- Four sensors look out through a slot in the front of a cleaning robot. One part must hold them in line behind it.
- Datum: the middle of the slot; x across.
- Two plastic bosses for 4.2 mm thread-forming screws, at x = ±135 mm, end in the plane where the part seats.
- Colour camera at x = −32 mm, 28 mm wide, two M3 threads 19 mm apart.
- Depth camera at x = +33 mm, 84 mm wide, two M3 threads 45 mm apart.
- Floor sensors at x = ±94 mm, 28 mm wide, two M3 threads 19 mm apart.
- Each has a lead at its back, with a plug up to 6.5 × 12.4 mm.
- All four weigh 144 g together. Dry, indoors.
- They are fitted on the bench and go in as one unit.
- 2,000 a year.

All four sensors sit in one plane, so a flat strip is enough: 290 × 40 × 2 mm S235, laser-cut and powder coated. It needs no mould and no bend, and the cutting sets the sensors' spacing.

The weight is only 1.4 N. It acts in the plane of the upright strip, which is 40 mm deep that way, so sag doesn't matter.

The ends reach 10 mm past the bosses' centres. For the 4.2 mm screws, one has a 4.5 mm hole and the other a slot. The sensors' holes are 3.4 mm, for M3.

Two round holes would be too tight. With 0.07 mm of powder on their walls they would let the bosses' spacing be only 0.16 mm out, but a plastic such as ABS grows about 0.07 mm per metre and °C more than steel: 0.38 mm over 270 mm for 20 °C, besides the moulding's own scatter. So the one at x = +135 mm is a slot, 6 mm long across and 4.5 mm high. Coated, the pair lets the spacing be 0.9 mm out either way, and the screw's 8 mm head still covers the slot.

Behind each sensor is a slot 8 mm wide and 15 mm high. The plug goes through it whole, so the sensors can be screwed on and connected at the bench, and the strip can then be offered up from behind. The slots stand upright because the screws lie beside them. The colour camera's screws, 19 mm apart, leave 3.8 mm of steel between each hole and the slot.

The model, in CadQuery:

```python
"""Chest plate, drawn where it stands in the machine: y toward the rear, z up from the floor.

The slot's middle is at x = 0, z = 814; the bosses end at y = -385.
"""

import cadquery as cq

SIDES = (-1, 1)
CLEARANCE = {3: 3.4, 4: 4.5, 5: 5.5, 6: 6.6, 8: 9}  # screw size: through hole
BOSS_HOLE = 4.5
BOSS_SLOT = (6, BOSS_HOLE)  # takes up the error in the bosses' spacing, and the plastic's growth
CHEST_SLOT_Z = 814
CHEST_PLATE_Y, CHEST_PLATE_BOSS_X = -385, 135
CHEST_PLATE_THICKNESS = 2
USB_SLOT = (8, 15)  # passes a USB-C plug's overmould, 6.5 x 12.4


def front(y, z):
    """Workplane across the machine: (x, z), facing forward."""
    return cq.Workplane("XZ", origin=(0, y, z))


def slots(plane, size, points, depth):
    """Cutters for oblong holes of size (width, height), from the plane against its normal."""
    return plane.pushPoints(points).rect(*size).extrude(-depth).edges("|Y").fillet(min(size) / 2 - 0.5)


CHEST_CAMERAS = {"Colour camera": [-32], "Depth camera": [33], "Floor sensor": [-94, 94]}
CAMERA_SCREW_GAP = {"Colour camera": 19, "Depth camera": 45, "Floor sensor": 19}


def camera_screws(cameras):
    return [(x + s * CAMERA_SCREW_GAP[name] / 2, 0) for name in cameras for x in cameras[name] for s in SIDES]


face = front(CHEST_PLATE_Y, CHEST_SLOT_Z)
usb_points = [(x, 0) for xs in CHEST_CAMERAS.values() for x in xs]

plate = (
    face.rect(2 * (CHEST_PLATE_BOSS_X + 10), 40)
    .extrude(-CHEST_PLATE_THICKNESS)
    .edges("|Y")
    .fillet(5)
    .cut(face.pushPoints([(-CHEST_PLATE_BOSS_X, 0)]).circle(BOSS_HOLE / 2).extrude(-CHEST_PLATE_THICKNESS))
    .cut(slots(face, BOSS_SLOT, [(CHEST_PLATE_BOSS_X, 0)], CHEST_PLATE_THICKNESS))
    .cut(face.pushPoints(camera_screws(CHEST_CAMERAS)).circle(CLEARANCE[3] / 2).extrude(-CHEST_PLATE_THICKNESS))
    .cut(slots(face, USB_SLOT, usb_points, CHEST_PLATE_THICKNESS))
)

result = plate
```
